The rear pivot of this toggle clamp must run freely along a rod, then hold at any point without steps.

The rod is hardened, 9.47 mm across. A 4 × 10 mm dowel lies crosswise 10.7 mm above its axis and carries a 3 mm thick cam. Up to 4.4 kN pushes the dowel rearward. Just before that, the cam lands on the rod and lifts the dowel.

With the slider home, measured from the dowel:
- front stop face: 0.4 mm ahead, its top 4.7 mm above the rod's axis, free above that
- rear stop face: 55.6 mm behind; travel must end after 22 mm
- spring cover: pushed 22 mm behind, in a notch 2.6 mm wide, 8.3 to 9.5 mm above the rod's axis
- return spring: 12.5 mm across, round the rod behind the cover's front

The side walls are 13.84 mm apart, and the floor is 12.3 mm below the rod's axis. The rod may carry a trace of oil. Make 100,000 a year.

A long bore runs well but will not lock: 19.6 mm of bearing would need a friction coefficient of 19.6 / (2 × 10.7) = 0.92. So only a 5.8 mm land, bored 9.5 mm, does the gripping. Its middle 2.2 mm is straight and its ends are crowned to 24 mm radius, so that it does not bear on a sharp edge. Ahead of it the bore is relieved underneath, and further on the barrel is open below, which lets the nose rise when the cam lifts.

A heel pushes the cover only 1.8 mm below the dowel. Thrust and spring nearly line up, and the slider runs free until the cam lands.

The fork is 10 mm wide with a 3.4 mm slot. The dowel bears with 4,400 / (2 × 3.3 × 4) = 167 MPa. A spur under the spring reaches 33.6 mm back and ends the stroke.

This shape suits investment casting in 42CrMo4, hardened to 54 HRC, with land and pin seat ground afterwards.

CAD program (CadQuery, mm):

```python
"""Slider."""

import math

import cadquery as cq

SHEET = 2.66
PIN_HOLE = 3.99
FORK_W = 10
FORK_GAP = 3.4
FORK_R = 3.6
FRONT_PLATE_X = -24.3
REAR_PLATE_X = -83
ROD_Z = 15
STROKE = 22
COVER_T = 1.21
COVER_TOP = 9.5
SLIDER_L, SLIDER_NOSE, SLIDER_RISE, SLIDER_SLOT = 17.5, 0.4, 10.7, 6.2
BARREL_L, BARREL_W, BARREL_DROP = 19.2, 13.4, 10
BORE_D, LAND, LAND_X = 9.5, 5.8, -14.5  # length and middle of the land that cocks on the rod
LAND_FLAT, LAND_R = 2.2, 24  # crowned like a sprag: it bears on no edge, and near enough to its middle to hold oiled
RELIEF_X, RELIEF_D, RELIEF_DROP, NOSE_BORE_X, MOUTH_D, BORE_STOCK = -11, 9.7, 1, -8, 10.8, 0.4
HEEL_W, HEEL_L, HEEL_GAP = 2.2, 2.4, 0.4  # in a notch of the cover: pushed so high, the slider runs free until the cam lands
SPUR_W, SPUR_H = 4, 3  # runs under the spring and stops on the rear plate


def both_sides(half):
    """The corners of a symmetric outline from those on its positive side."""
    return half + [(-a, b, r) for a, b, r in reversed(half)]


CAM_PIVOT = (FRONT_PLATE_X - SHEET / 2 - SLIDER_NOSE, ROD_Z + SLIDER_RISE)
ROD_X = REAR_PLATE_X + SHEET / 2
SPUR_X = ROD_X + STROKE - CAM_PIVOT[0]


def outline(corners):
    """A sketch from corners (x, y, radius)."""
    points = [c[:2] for c in corners]
    sketch = cq.Sketch().polygon(points + points[:1])
    for x, y, radius in corners:
        if radius:
            sketch = sketch.vertices(cq.selectors.NearestToPointSelector((x, y, 0))).fillet(radius).reset()
    return sketch


def bore():
    """Ground in one holding: the crowned land, a relief, and the nose's roof, which rides on the rod while the slider runs."""
    r, run = BORE_D / 2, (LAND - LAND_FLAT) / 2
    rise = run**2 / (2 * LAND_R)
    crown_r = (run**2 + rise**2) / (2 * rise)
    mid_x = (LAND + LAND_FLAT) / 4
    mid_r = r + crown_r - math.sqrt(crown_r**2 - (run / 2) ** 2)
    return (
        cq.Workplane("XY")
        .moveTo(LAND_X - LAND_FLAT / 2, r)
        .lineTo(LAND_X + LAND_FLAT / 2, r)
        .threePointArc((LAND_X + mid_x, mid_r), (LAND_X + LAND / 2, r + rise))
        .lineTo(NOSE_BORE_X - 1, r + rise)
        .lineTo(NOSE_BORE_X, r)
        .lineTo(SLIDER_NOSE, r)
        .lineTo(SLIDER_NOSE, 0)
        .lineTo(-BARREL_L, 0)
        .lineTo(-BARREL_L, MOUTH_D / 2)
        .lineTo(LAND_X - LAND / 2, r + rise)
        .threePointArc((LAND_X - mid_x, mid_r), (LAND_X - LAND_FLAT / 2, r))
        .close()
        .revolve(360, (0, 0, 0), (1, 0, 0))
    )


def slider_hollow(length=60):
    """The cored bore, the relief that lets the nose rise until the land bites the rod, and the fork's slot."""
    hollow = (
        cq.Workplane("XY")
        .center(length / 2 - SLIDER_SLOT, 0)
        .rect(length, FORK_GAP)
        .extrude(SLIDER_RISE, both=True)
        .edges("|Z")
        .fillet(0.5)
    )
    for start, drop, d in ((-BARREL_L, 0, BORE_D - 2 * BORE_STOCK), (RELIEF_X, RELIEF_DROP, RELIEF_D)):
        hollow = hollow.union(
            cq.Workplane("YZ", origin=(start, 0, -SLIDER_RISE - drop)).circle(d / 2).extrude(length)
        )
    return hollow


def slider_casting():
    """About the cam's pin."""
    bottom = -SLIDER_RISE - BARREL_DROP
    fork = (
        cq.Workplane("XZ")
        .placeSketch(outline([(-SLIDER_L, -SLIDER_RISE, 0), (SLIDER_NOSE, -SLIDER_RISE, 0), (SLIDER_NOSE, -FORK_R, 0),
                              (FORK_R, -FORK_R, 3), (FORK_R, 5.2, FORK_R), (-SLIDER_L, -0.6, 0)]))
        .extrude(FORK_W / 2, both=True)
        .faces("|Y")
        .edges()
        .filter(lambda e: e.Center().z > -FORK_R - 0.1)
        .fillet(0.5)
    )
    barrel = (
        cq.Workplane("YZ", origin=(-BARREL_L, 0, 0))
        .placeSketch(outline(both_sides([(BARREL_W / 2, bottom, 4.5), (BARREL_W / 2, -7, 3), (4.5, -2.6, 1)])))
        .extrude(BARREL_L + SLIDER_NOSE)
    )
    # ahead of the land the barrel is open below
    opening = (
        cq.Workplane("XZ")
        .placeSketch(outline([(-10, bottom, 0), (-6, -SLIDER_RISE - 2, 3), (FORK_R, -SLIDER_RISE, 0), (FORK_R, bottom, 0)]))
        .extrude(BARREL_W, both=True)
    )
    heel_l = BARREL_L - SLIDER_L + HEEL_GAP + HEEL_L
    heel = (
        cq.Workplane("XY", origin=(-SLIDER_L - heel_l, 0, COVER_TOP - SLIDER_RISE - COVER_T / 2))
        .box(heel_l, HEEL_W, 2, centered=(False, True, True))
    )
    spur = (
        cq.Workplane("YZ", origin=(SPUR_X, 0, bottom + SPUR_H / 2))
        .rect(SPUR_W, SPUR_H)
        .extrude(-SPUR_X - BARREL_L)
        .edges("|X")
        .fillet(0.5)
    )
    return fork.union(barrel).cut(opening).union(heel).union(spur).cut(slider_hollow())


pin_hole = cq.Workplane("XZ").circle(PIN_HOLE / 2).extrude(FORK_W, both=True)

result = slider_casting().cut(bore().translate((0, 0, -SLIDER_RISE))).cut(pin_hole)
```
